Two of these hang a sausage stuffer's steel cylinder on its frame, one each side: 6,000 a year. Datum is the peg's axis; X outward, Y to the rear, Z up.

The peg is a screw head, 16 mm across and 10 mm long, standing inward from the frame's face, which is 83 mm from the cylinder's axis. The cylinder is 140 mm across with a 1.2 mm wall. Its thick floor reaches from 23 to 15 mm below the datum.

The cylinder must turn on the pegs and lift straight off them. Tilted back 30 degrees, it has to rest on a 7.1 mm pin at Y 33.7, Z 15.2, which stands 12 mm in from the frame. That presses with some 75 N.

With the outlet blocked, the meat reaches 3.7 bar and pushes each bracket down on its peg with 2,750 N. It gets washed daily, and the same piece should fit both sides.

The peg carries the load about 10 mm outside the cylinder's wall, so 2,750 N also tries to peel the bracket off with some 29 Nm. A short bracket would dent the 1.2 mm wall. I make a channel whose two legs run 70 mm along it, from the thick floor up to 48 mm above the peg, and weld them on.

It is 3 mm 304 stainless, 36 mm wide, blanked and bent. The slot is 16.4 mm wide, opens downward and has a rounded mouth to find the peg. It lies close to the bends, so it is milled after them. Above it stands a bridge 18 mm deep, its top 26 mm above the peg's axis. Taken as a simple beam 33 mm long, it sees about 140 MPa at the worst load, and 304 yields at 210 MPa. A bridge 14 mm deep would see about 230 MPa, some 10% too much.

The rear leg's flat outside meets the rest pin 30 mm up at exactly 30 degrees. Front and rear are alike, so one piece fits either side.

The model, in CadQuery:

```python
"""Lower bracket. X = 0 is its outer face, 82 mm from the cylinder's axis; Y and Z start at the peg's axis."""

import cadquery as cq

BRACKET_W = 36
BRACKET_H = 36
BRACKET_T = 3
BRACKET_LEG = 13.6
BRACKET_R = 1.5
BRIDGE_Z, HORN_Z, HEEL_Z, HORN_TIP = 26, 48, -22, 4  # the lower bracket, from its peg
PIVOT_LEG = [(-2 * BRACKET_T, BRIDGE_Z), (HORN_TIP - BRACKET_LEG, HORN_Z), (-BRACKET_LEG, HORN_Z),
             (-BRACKET_LEG, HEEL_Z), (HORN_TIP - BRACKET_LEG, HEEL_Z), (-2 * BRACKET_T, -BRACKET_H / 2)]
PEG_D = 16
PIVOT_SLOT = 16.4


def bracket(slot, leg):
    """A channel whose legs, outlined by (x, z), are welded to the cylinder; slot is the solid of its way for the peg."""
    outer, inner = BRACKET_W / 2, BRACKET_W / 2 - BRACKET_T
    channel = (
        cq.Workplane("XY")
        .polyline([(-BRACKET_LEG, -outer), (0, -outer), (0, outer), (-BRACKET_LEG, outer),
                   (-BRACKET_LEG, inner), (-BRACKET_T, inner), (-BRACKET_T, -inner), (-BRACKET_LEG, -inner)])
        .close()
        .extrude(HORN_Z, both=True)
        .edges("|Z").edges(">>X[-2]").fillet(BRACKET_T)
        .edges("|Z and >X").fillet(2 * BRACKET_T)
    )
    side = (
        cq.Workplane("XZ")
        .polyline([(1, leg[0][1]), *leg, (1, leg[-1][1])])
        .close()
        .extrude(BRACKET_W, both=True)
        .edges("|Y").filter(lambda e: e.Center().x < 0).fillet(BRACKET_R)
    )
    return channel.intersect(side).cut(slot)


# Its legs run up the wall and down to the floor, to spread the thrust
end, half = (PEG_D - PIVOT_SLOT) / 2, PIVOT_SLOT / 2 + 1
slot = (
    cq.Workplane("YZ")
    .center(0, end - BRACKET_W)
    .slot2D(2 * BRACKET_W + PIVOT_SLOT, PIVOT_SLOT, 90)
    .extrude(-BRACKET_LEG)
)
result = (
    bracket(slot, PIVOT_LEG)
    .edges("|X").filter(lambda e: abs(e.Center().y) < half)
    .edges("<Z").fillet(BRACKET_R)  # lead-in at the mouth
)
```
